The outer skin of a prosthetic fingertip: it gives grip and protects a rigid shell. 500 a year, plus spares, since it wears and the clinic changes it by hand.

Datum: axis of the finger's middle joint; x toward the tip, y toward the back of the finger.
- The shell underneath is an oval, up to 12.4 mm wide. It spans about y = -5.8 to 5.9 at x = 13, y = -5.2 to 6.2 at x = 28 and y = -6.1 to 4.0 at x = 33, and ends near x = 40.
- The shell has a groove all round, 1.6 mm wide and 0.6 mm deep, from x = 29.
- A joint head of 7.3 mm radius turns about the datum axis. When the finger is fully curled, the first segment comes to about x = 10.6 at y = -5.4.
- Pinch load 7.4 N, on the palm side at x = 33. It must not creep off.
- Finished finger at most 16 mm wide.
- Sweat and dirt.

Grip, and changing by hand, point to a stretched skin with no glue: silicone, pressed round a core and stripped off it.

The skin follows the shell and is 14 mm wide outside. Its inside is moulded 0.25 mm smaller than the shell on every side, about 4% of the width, so it clings once it is on. The wall is 1.05 mm as moulded.

Friction alone could let a repeated pinch work it forward. A bead inside, 1.6 mm wide and 0.6 mm high, drops into the shell's groove from x = 29 and locks it along the finger.

The open end is cut to the joint. A 7.6 mm radius clears the turning head by 0.3 mm. On the back the skin starts at x = 4.5. On the palm side its edge slants away to about x = 11, close along the first segment at full curl, where the two may touch lightly. The end of the tip has a flat, tilted by 30° toward the palm side.

CAD program (CadQuery, mm):

```python
"""Tip cover."""

import math
import cadquery as cq

THROUGH = 60
HEAD_R = 7.3
HEAD_W = 14
COVER_T, CREASE_R, CREASE = 0.8, HEAD_R + 0.3, ((4.5, 9), (4.5, 1), (8.2, 1), (11.8, -9))
COVER_STRETCH, BEAD_W, BEAD_H, TIP_BEAD_X = 0.25, 1.6, 0.6, 29  # the covers are moulded 4% small, with a bead inside
TIP = [(2, -6.6, 7.1, -7, 7, 2.7), (13, -6.6, 6.7, -7, 7, 2.6), (21, -5.8, 6.4, -6.7, 6.7, 2.5), (28, -6, 7, -6.7, 6.7, 2.4), (33, -6.9, 4.8, -6.4, 6.4, 2.3), (37, -7, 2.4, -5.8, 5.8, 2.2)]
TIP_END = 40.5
TIP_FACET = cq.Plane(origin=(39.5, -3.8, 0), xDir=(0, 0, 1), normal=(math.cos(math.radians(-30)), math.sin(math.radians(-30)), 0))


def blend(rows, steps, k, t):
    """The row at share t from row k to the next, on curves that pass through all rows and never overshoot them."""
    def slope(i, c):
        rates = [(rows[j + 1][c] - rows[j][c]) / steps[j] for j in (i - 1, i) if 0 <= j < len(steps)]
        return 2 * rates[0] * rates[-1] / (rates[0] + rates[-1]) if rates[0] * rates[-1] > 0 else 0
    return [(1 + 2 * t) * (1 - t) ** 2 * a + t * t * (3 - 2 * t) * b + steps[k] * t * (1 - t) * ((1 - t) * slope(k, c) - t * slope(k + 1, c))
            for c, (a, b) in enumerate(zip(rows[k], rows[k + 1]))]


def row_steps(rows):
    return [math.hypot(b[0] - a[0], max(abs(q - p) for p, q in zip(a[1:5], b[1:5]))) for a, b in zip(rows, rows[1:])]


def surface(rows, k, t, bearings):
    """Points and outward normals of a sculpted body, at share t from row k to the next."""
    here, below, above = (blend(rows, row_steps(rows), k, t + d) for d in (0, -0.01, 0.01))

    def point(row, bearing):
        z, x0, x1, y0, y1, power = row
        c, s = math.cos(math.radians(bearing)), math.sin(math.radians(bearing))
        r = (abs(c) ** power + abs(s) ** power) ** (-1 / power)
        return cq.Vector((x0 + x1 + (x1 - x0) * r * c) / 2, (y0 + y1 + (y1 - y0) * r * s) / 2, z)
    return [(point(here, b), (point(here, b + 1) - point(here, b - 1)).cross(point(above, b) - point(below, b)).normalized()) for b in bearings]


def ring(points):
    return cq.Wire.assembleEdges([cq.Edge.makeSpline(points, periodic=True, parameters=list(range(len(points) + 1)))])


def body(rows, grow=0.0, pitch=6):
    """A smooth solid along X through the rows, its surface moved outward by grow."""
    counts = [math.ceil(step / pitch) for step in row_steps(rows)]
    levels = [(k, i / n) for k, n in enumerate(counts) for i in range(n)] + [(len(counts) - 1, 1)]
    rings = [[p + n * grow for p, n in surface(rows, k, t, range(0, 360, 15))] for k, t in levels]
    for end in (0, -1):
        z = sum(q.z for q in rings[end]) / len(rings[end])
        rings[end] = [cq.Vector(p.x, p.y, z) for p in rings[end]]
    plane = cq.Plane.named("YZ")
    return cq.Workplane(obj=cq.Solid.makeLoft([ring([plane.toWorldCoords(p) for p in points]) for points in rings]))


def domed(rows, end):
    """The rows, closed by a dome that reaches to end."""
    z, x0, x1, y0, y1, n = rows[-1]
    x, y = (x0 + x1) / 2, (y0 + y1) / 2
    dome = []
    for angle in (30, 55, 78):
        c, s = math.cos(math.radians(angle)), math.sin(math.radians(angle))
        dome.append((z + (end - z) * s, x + (x0 - x) * c, x + (x1 - x) * c, y + (y0 - y) * c, y + (y1 - y) * c, n))
    return rows + dome


def bead(rows, grow, start):
    """The ring that is taken out of a digit's end for the bead of its cover."""
    slab = cq.Workplane("YZ", origin=(start, 0, 0)).rect(THROUGH, THROUGH).extrude(BEAD_W)
    return slab.cut(body(rows, grow - BEAD_H, pitch=4))


def tip_body(grow=0.0):
    """The fingertip's outside or, smaller, what its cover lies on."""
    beyond = cq.Workplane(TIP_FACET).workplane(offset=grow).rect(THROUGH, THROUGH).extrude(THROUGH)
    form = body(domed(TIP, TIP_END), grow, pitch=3).cut(beyond)
    return form.cut(bead(TIP, grow, TIP_BEAD_X)) if grow else form


def creased(shape):
    """The shape, cut back to clear the joint head and, when curled, the first segment."""
    head = cq.Workplane("XY").circle(CREASE_R).extrude(HEAD_W, both=True)
    segment = (
        cq.Workplane("XY")
        .polyline([(-5, CREASE[0][1]), *CREASE, (-5, CREASE[-1][1])])
        .close()
        .extrude(HEAD_W, both=True)
    )
    return shape.cut(head.union(segment))


def make_tip_cover():
    return creased(tip_body()).cut(tip_body(-COVER_T - COVER_STRETCH))


result = make_tip_cover()
```
